- Job: the member of a diver's leg frame that runs behind the waist and carries a leg at each hip.
- Datum: the middle of its back; all positions are level with it.
- Held by two saddles, 24 mm wide, at 53 mm left and right. Each is a U with a 25 mm seat, open in front, that clamps the tube against a flat back plate, and has an M5 screw passing vertically through the middle.
- At each hip a block's rear face lies 243 mm out and 151 mm ahead, square to an axis that points 10° outward of straight ahead. Its 18 mm spigot reaches 48 mm back from that face and turns in a flanged bush, 20 mm outside, 32 mm long, flange 1 mm.
- A 10 mm screw head under the spigot, 39.5 mm behind the face and 6 to 12 mm below the axis, must retain it and stop its swing at 20° inward and 30° outward of its rest, in which the screw points 0.8° outward of straight down.
- Between the arms: hips 400 mm wide.
- Load: 65 N up through each hip hinge, on a line 257 mm out and 218 mm ahead.
- Floods with sea water; must drain and rinse.
- 20 a year.

The saddles fix the outside at 25 mm. I take a 3 mm wall: thrust bends the tube by 65 x 204 = 13.3 N·m at the saddle's screw holes, which is 19 MPa, and twists it by 65 x 218 = 14.2 N·m, about 7 MPa in shear.

One tube with two 80° bends reaches both hips without a joint. The bend radius is 85 mm, 3.4 diameters, and I choose 6061 in the T4 temper because T6 is more likely to crack there. The arms leave at least 430 mm clear for the hips.

Each end is reamed to 20 mm for the bush, which leaves 2.5 mm of wall. The slot for the screw head starts just past that seat. It is 10.5 mm wide: two drilled holes form its ends and stop the swing, and the metal between them is routed out. Its sides hold the spigot in.

A 6 mm hole underneath, just behind each spigot, drains the bore. Holes and slots come after bending, in a jig, so that they sit true to the finished arms.

The model, in build123d:

```python
"""Waist tube."""

import math
from build123d import *

CANT = 0.8
CLEAR = {3: 3.4, 4: 4.5, 5: 5.5}  # ISO 273 medium
CAP_HEAD = {3: (5.5, 3, 2.5), 4: (7, 4, 3), 6: (10, 6, 5)}  # ISO 4762: across, high, key
BUSH = {8: (10, 15), 10: (12, 18), 18: (20, 26)}  # flanged polymer bush: outside, flange
FLANGE_T = 1
LEAD_IN = 0.4
FLOAT = 0.1  # end float beside each flange
TUBE_D = 25
TUBE_WALL = 3
TUBE_BACK, TUBE_R, TUBE_BEND, TUBE_ARM = 290, 85, 80, 81
DRAIN_D, DRAIN_AT = 6, 52  # behind each spigot, where the bore is lowest whether the diver stands or swims: the tube floods, drains and is rinsed here
SADDLE_X = 53
SPIGOT_D = 18
SPIGOT_BUSH_L = 32
SPLAY_RANGE = (-20, 30)  # inward and outward; the feet come together at 12 inward
SPLAY_M = 6
SPLAY_SCREW_AT = 39.5
SPLAY_SLOT_W, SPLAY_SLOT_R, SPLAY_SLOT_DEPTH = 10.5, 2.5, 5
ARM_YAW = 90 - TUBE_BEND
BLOCK_AT = TUBE_ARM + FLANGE_T + FLOAT
Y = Vector(0, 1, 0)
Z = Vector(0, 0, 1)
DOWN = (Align.CENTER, Align.CENTER, Align.MAX)


def polar(r, angle):
    return r * math.cos(math.radians(angle)), r * math.sin(math.radians(angle))


def rounded_corners(corners):
    """For each corner (u, v) or (u, v, radius) of a closed polygon: where its arc starts, its middle and its end."""
    points, arcs = [Vector(*c[:2]) for c in corners], []
    for k, (corner, p) in enumerate(zip(corners, points)):
        r = corner[2] if len(corner) > 2 else 0
        back, on = (points[k - 1] - p).normalized(), (points[(k + 1) % len(points)] - p).normalized()
        half = math.radians(back.get_angle(on)) / 2
        arcs.append((p + back * r / math.tan(half), p + (back + on).normalized() * (r / math.sin(half) - r), p + on * r / math.tan(half)) if r else (p, p, p))
    return arcs


def outline(plane, corners):
    """A sketch of straight sides with rounded corners."""
    arcs = rounded_corners(corners)
    with BuildSketch(plane) as sketch:
        with BuildLine():
            for (start, middle, end), (following, _, _) in zip(arcs, arcs[1:] + arcs[:1]):
                if (end - start).length > 1e-6:
                    ThreePointArc(start, middle, end)
                if (following - end).length > 1e-6:
                    Line(end, following)
        make_face()
    return sketch.sketch


def panel(plane, u0, u1, v0, v1, r=0):
    return outline(plane, [(u0, v0, r), (u1, v0, r), (u1, v1, r), (u0, v1, r)])


def facing(point, normal):
    """A place on a face; holes and screws go in against its normal."""
    return Plane(point, z_dir=normal).location


def hole(d, depth):
    Cylinder(d / 2, depth, align=DOWN, mode=Mode.SUBTRACT)


def countersink(d):
    Cone(0, d / 2, d / 2, align=DOWN, mode=Mode.SUBTRACT)


def seat(d, depth):
    """A reamed hole with its lead-in."""
    hole(d, depth)
    countersink(d + 2 * LEAD_IN)


def tube_point(side, angle, beyond=0):
    """The tube's centre line, so far round its bend and so far along the arm."""
    across, back = polar(TUBE_R, 90 - angle)
    along = polar(beyond, -angle)
    return Vector(side * (TUBE_BACK / 2 + across + along[0]), back - TUBE_R + along[1], 0)


def arm_frame(side, beyond):
    """On the tube's arm: -y runs on along it, z is the hip block's upward direction at rest, canted by CANT."""
    return Pos(tube_point(side, TUBE_BEND, beyond)) * Rot(0, 0, side * ARM_YAW) * Rot(0, -side * CANT, 0)


def under_arm(side, back, angle=0):
    """A place under the tube, so far behind the hip block and turned so far outward."""
    return arm_frame(side, BLOCK_AT - back) * Rot(0, -side * angle, 0) * facing((0, 0, -TUBE_D / 2), -Z)


SPLAY_PLAY = math.degrees((SPLAY_SLOT_W - CAP_HEAD[SPLAY_M][0]) / math.sqrt(TUBE_D ** 2 - SPLAY_SLOT_W ** 2))
SPLAY_ENDS = (SPLAY_RANGE[0] + SPLAY_PLAY, SPLAY_RANGE[1] - SPLAY_PLAY)
SPLAY_HOLES = [under_arm(side, SPLAY_SCREW_AT, angle) for side in (1, -1) for angle in SPLAY_ENDS]
DRAINS = [under_arm(side, DRAIN_AT) for side in (1, -1)]
TUBE_ENDS = [arm_frame(side, TUBE_ARM) * facing((0, 0, 0), -Y) for side in (1, -1)]


def splay_slot(side):
    """Seen from below: it joins the two radial holes that stop the screw's head."""
    first, last = sorted(side * polar(TUBE_D / 2, CANT + angle)[1] for angle in SPLAY_ENDS)
    plane = Plane(Pos(tube_point(side, TUBE_BEND, BLOCK_AT - SPLAY_SCREW_AT)) * Rot(0, 0, side * ARM_YAW)).offset(-TUBE_D / 2)
    return panel(plane, first - SPLAY_SLOT_R, last + SPLAY_SLOT_R, -SPLAY_SLOT_W / 2, SPLAY_SLOT_W / 2, SPLAY_SLOT_R)


with BuildPart() as tube:
    with BuildLine() as centre:
        Line(tube_point(-1, 0), tube_point(1, 0))
        for side in (1, -1):
            ThreePointArc(*[tube_point(side, a) for a in (0, TUBE_BEND / 2, TUBE_BEND)])
            Line(tube_point(side, TUBE_BEND), tube_point(side, TUBE_BEND, TUBE_ARM))
    with BuildSketch(Plane(arm_frame(-1, TUBE_ARM) * Rot(-90, 0, 0))):
        Circle(TUBE_D / 2)
        Circle(TUBE_D / 2 - TUBE_WALL, mode=Mode.SUBTRACT)
    sweep(path=centre.wire())
    with Locations(*[(x, 0, TUBE_D / 2) for x in (-SADDLE_X, SADDLE_X)]):
        hole(CLEAR[5], TUBE_D)
    with Locations(*TUBE_ENDS):
        seat(BUSH[SPIGOT_D][0], SPIGOT_BUSH_L)
    with Locations(*DRAINS):
        hole(DRAIN_D, 2 * TUBE_WALL)
    with Locations(*SPLAY_HOLES):
        hole(SPLAY_SLOT_W, 2 * TUBE_WALL)
    for side in (1, -1):
        extrude(splay_slot(side), SPLAY_SLOT_DEPTH, dir=Z, mode=Mode.SUBTRACT)

result = tube.part
```
